In a small servo's gear train, this wheel takes the drive from a fast pinion and passes it to a slower pinion fixed in its centre. Take z = 0 at the wheel's back face, z forward.

- Driving pinion: 8 teeth, module 0.3, 20°, profile shift +0.6, hardened and tempered steel. Its axis is 5.55 mm away and its teeth run from z = −0.3 to 1.0 mm.
- Ratio: at least 3.5:1.
- Centre pinion: steel, nine teeth turned down to 3.025 mm diameter, entering from the front. Its shoulder will be set to suit the wheel's width.
- Room: 9.1 mm diameter, from a floor at z = −0.2 mm to another wheel at z = 1.2 mm.
- Torque: 43 mN m at stall, a third of that lasting; 1,750 rpm; greased.
- Quantity: 10,000 a year.

The centre distance and ratio lead to 29 teeth of module 0.3, 3.6:1. A profile shift of −0.6 balances the pinion's +0.6 and keeps the centres at 5.55 mm. The tips are held to 8.9 mm diameter, 0.1 mm clear of the room all round.

At stall the teeth carry 43 / 4.35 = 10 N on a face 0.9 mm wide. That is little for the roots, but I estimate about 1,100 MPa on the flanks, too much for brass. Heat-treated 42CrMo4 bar should bear it at stall and can be turned, reamed and hobbed with no hardening afterwards to distort so thin a disc.

The bore is a plain 3.0 mm, so the pinion's turned-down teeth sit 0.025 mm tight and carry the torque by grip. A 0.1 mm lead-in at the front starts them straight. The 0.9 mm width leaves 0.3 mm to the wheel in front.

CAD program (FreeCAD, mm):

```python
"""Second wheel."""

import math
import FreeCAD as App
import Part
from FreeCAD import Vector

# gears: module, teeth, shift, thinning
FINE = 0.3
FAST_THINNING = 0.015
WHEEL_2 = (FINE, 29, -0.6, FAST_THINNING)
PINION_2 = (FINE, 9, 0.5, FAST_THINNING)
FACE_2 = 0.9
PRESSURE_ANGLE, DEDENDUM, HOB_TIP_R = 20, 1.25, 0.2  # the last two in modules
TIP_RELIEF, LARGEST_TIP = 0.1, 8.9  # off a pinion's diameter, for a land on its tips; the most that the case takes
GEAR_EDGE = 0.1


def polar(radius, angle):
    return Vector(radius * math.cos(angle), radius * math.sin(angle), 0)


def tip_diameter(gear):
    module, teeth, shift, thinning = gear
    return min(module * (teeth + 2 + 2 * shift) - (TIP_RELIEF if shift > 0 else 0), LARGEST_TIP)


def involute(gear):
    """The outline of a hobbed spur gear, with a tooth on +x: involute flanks, and the root fillets that the hob's rounded tip leaves."""
    module, teeth, shift, thinning = gear
    angle, step = math.radians(PRESSURE_ANGLE), 2 * math.pi / teeth
    pitch_r, tip_r, hob_r = module * teeth / 2, tip_diameter(gear) / 2, module * HOB_TIP_R
    base_r, sunk = pitch_r * math.cos(angle), module * (DEDENDUM - shift) - hob_r
    half = (module * (math.pi / 2 + 2 * shift * math.tan(angle)) - thinning) / 2

    def on_fillet(lean):
        rolled = sunk * math.tan(lean)
        out, aside = pitch_r - sunk - hob_r * math.cos(lean), rolled + hob_r * math.sin(lean)
        return math.hypot(out, aside), (half + sunk * math.tan(angle) + hob_r / math.cos(angle) + rolled) / pitch_r - math.atan2(aside, out)

    def on_flank(radius):
        roll = math.acos(base_r / radius)
        return radius, half / pitch_r + math.tan(angle) - angle - math.tan(roll) + roll

    def spline(points):
        curve = Part.BSplineCurve()
        curve.interpolate(points)
        return curve.toShape()

    flank = [on_fillet(math.radians(lean)) for lean in (0, 25, 45, 58)] + [on_flank(base_r + (tip_r - base_r) * k / 6) for k in range(1, 7)]
    (root_r, at_root), (_, at_tip) = flank[0], flank[-1]
    edges = []
    for here in (k * step for k in range(teeth)):
        edges.append(spline([polar(r, here - a) for r, a in flank]))
        edges.append(Part.Arc(*[polar(tip_r, here + a) for a in (-at_tip, 0, at_tip)]).toShape())
        edges.append(spline([polar(r, here + a) for r, a in reversed(flank)]))
        edges.append(Part.Arc(*[polar(root_r, here + a) for a in (at_root, step / 2, step - at_root)]).toShape())
    return Part.Face(Part.Wire(edges))


def hub_bore(pinion):
    """The wheel's bore."""
    module, teeth, shift, thinning = pinion
    return module * (teeth + 1)


bore = hub_bore(PINION_2)
gear = involute(WHEEL_2).extrude(Vector(0, 0, FACE_2))
gear = gear.cut(Part.makeCylinder(bore / 2, FACE_2 + 2, Vector(0, 0, -1)))
gear = gear.cut(Part.makeCone(bore / 2, bore / 2 + GEAR_EDGE, GEAR_EDGE, Vector(0, 0, FACE_2 - GEAR_EDGE)))

result = gear
Part.show(result)
```
